- Joins the two halves of a knee hinge in a leg exerciser. It turns with the inner half, a nylon tongue 23 mm wide, and must not slip in it. The tongue's hole is D-shaped, 7.95 mm in diameter, with its flat 3.5 mm below the hinge axis.
- Datum: the hinge axis, in the tongue's middle plane.
- It runs in brass bushes in the outer half, each 3.2 mm long with its outer face 15 mm from the datum. Their bores are 9 mm on one side and 6 mm on the other.
- A 14 mm rod slides across the hinge, its axis 7 mm above the datum, and must pass.
- Beyond the small bush sits an angle sensor with a 4 mm D bore, 3.5 mm across the flat, which faces up, to the rod's side.
- Beyond the large bush it carries a 2 mm pin that trips switches, 17.2 mm from the datum, leaning 32.5 degrees from upright toward the foot.
- Covers close both sides at 19.5 mm.
- Load: 1,100 N at the end stop, otherwise far less. Slow swings over 133 degrees.
- 600 a year.

Because the bushes differ, the axle can step down from one end to the other: head 10.5, journal 8.96, body 8, journal 5.96 and sensor end 4 mm. It goes in from one side in a single push. Each journal has 0.04 mm of play, which keeps the sensor's reading steady.

Free-cutting stainless steel suits a turned part with this many steps. The body is knurled and pressed into the tongue. A flat along it, 3.5 mm from the axis, sets the angle, so scallop, sensor and switch pin all point the right way.

The sliding rod's underside reaches the hinge axis itself. A scallop of 8 mm radius cuts 0.3 mm below the axis and leaves 3.2 mm of metal. That is the weak section; the tongue supports it on both sides, and it must be proved at the stop. The head is 4.2 mm long, enough for the cross hole, and stays 0.2 mm off the cover.

The model, in OpenSCAD:

```openscad
// Knee axle. Knurled and pressed through the tongue, y up, between two round journals. Its flatted end turns the sensor, and its head takes the striker.

$fn = 96;
eps = 0.01;

KNEE_FLOOR = 15;
KNEE_STOPS = [-9, 124];
TONGUE_W = 23;
AXLE_D = 8;
AXLE_HEAD = [10.5, 4.2];
AXLE_KEY = [4, 3.5, 4];
AXLE_JOURNALS = [9, 6];
AXLE_PLAY = 0.04;
// the flat clocks the axle in the tongue, and the sliding rod passes through the scallop
AXLE_FLAT = 3.5;
AXLE_SCALLOP = [16, 7.7];
STRIKER_D = 2;

// A block between pairs of coordinates.
module brick(x, y, z) {
    translate([x[0], y[0], z[0]])
        cube([x[1] - x[0], y[1] - y[0], z[1] - z[0]]);
}

// Revolves a closed profile of (diameter, z).
module turned(profile) {
    rotate_extrude()
        polygon([for (p = profile) [p[0] / 2, p[1]]]);
}

// A hole right through along x, to both sides of its place.
module across(d, length) {
    rotate([0, 90, 0])
        cylinder(d = d, h = length, center = true);
}

function solid_profile(outline) =
    concat([[0, outline[0][1]]], outline, [[0, outline[len(outline) - 1][1]]]);

STRIKER_Y = KNEE_FLOOR + 0.1 + AXLE_HEAD[1] / 2;
STRIKER_ANGLE = 180 - (KNEE_STOPS[0] + KNEE_STOPS[1]) / 2;  // it sweeps the foot side of the hinge's outer half, from one limit switch to the other
AXLE_END = KNEE_FLOOR - 0.2;
NEAR_JOURNAL = AXLE_JOURNALS[0] - AXLE_PLAY;
FAR_JOURNAL = AXLE_JOURNALS[1] - AXLE_PLAY;
KNEE_AXLE = [
    [AXLE_HEAD[0], -KNEE_FLOOR - 0.1 - AXLE_HEAD[1]],
    [AXLE_HEAD[0], -KNEE_FLOOR - 0.1],
    [NEAR_JOURNAL, -KNEE_FLOOR - 0.1],
    [NEAR_JOURNAL, -TONGUE_W / 2],
    [AXLE_D, -TONGUE_W / 2],
    [AXLE_D, TONGUE_W / 2 - 0.5],
    [AXLE_D - 1, TONGUE_W / 2],
    [FAR_JOURNAL, TONGUE_W / 2],
    [FAR_JOURNAL, AXLE_END - 0.3],
    [FAR_JOURNAL - 0.6, AXLE_END],
    [AXLE_KEY[0], AXLE_END],
    [AXLE_KEY[0], AXLE_END + AXLE_KEY[2]],
];

module axle() {
    d = AXLE_KEY[0];
    flat = AXLE_KEY[1];
    length = AXLE_KEY[2];

    difference() {
        turned(solid_profile(KNEE_AXLE));
        brick([-d, d], [flat - d / 2, d], [AXLE_END, AXLE_END + length + eps]);
        brick([-d, d], [-AXLE_D, -AXLE_FLAT], [-TONGUE_W / 2, AXLE_END]);
        translate([0, AXLE_SCALLOP[1], 0])
            across(AXLE_SCALLOP[0], 2 * AXLE_D);
        translate([0, 0, -STRIKER_Y])
            rotate([0, 0, STRIKER_ANGLE])
                across(STRIKER_D, 2 * AXLE_HEAD[0]);
    }
}

axle();
```
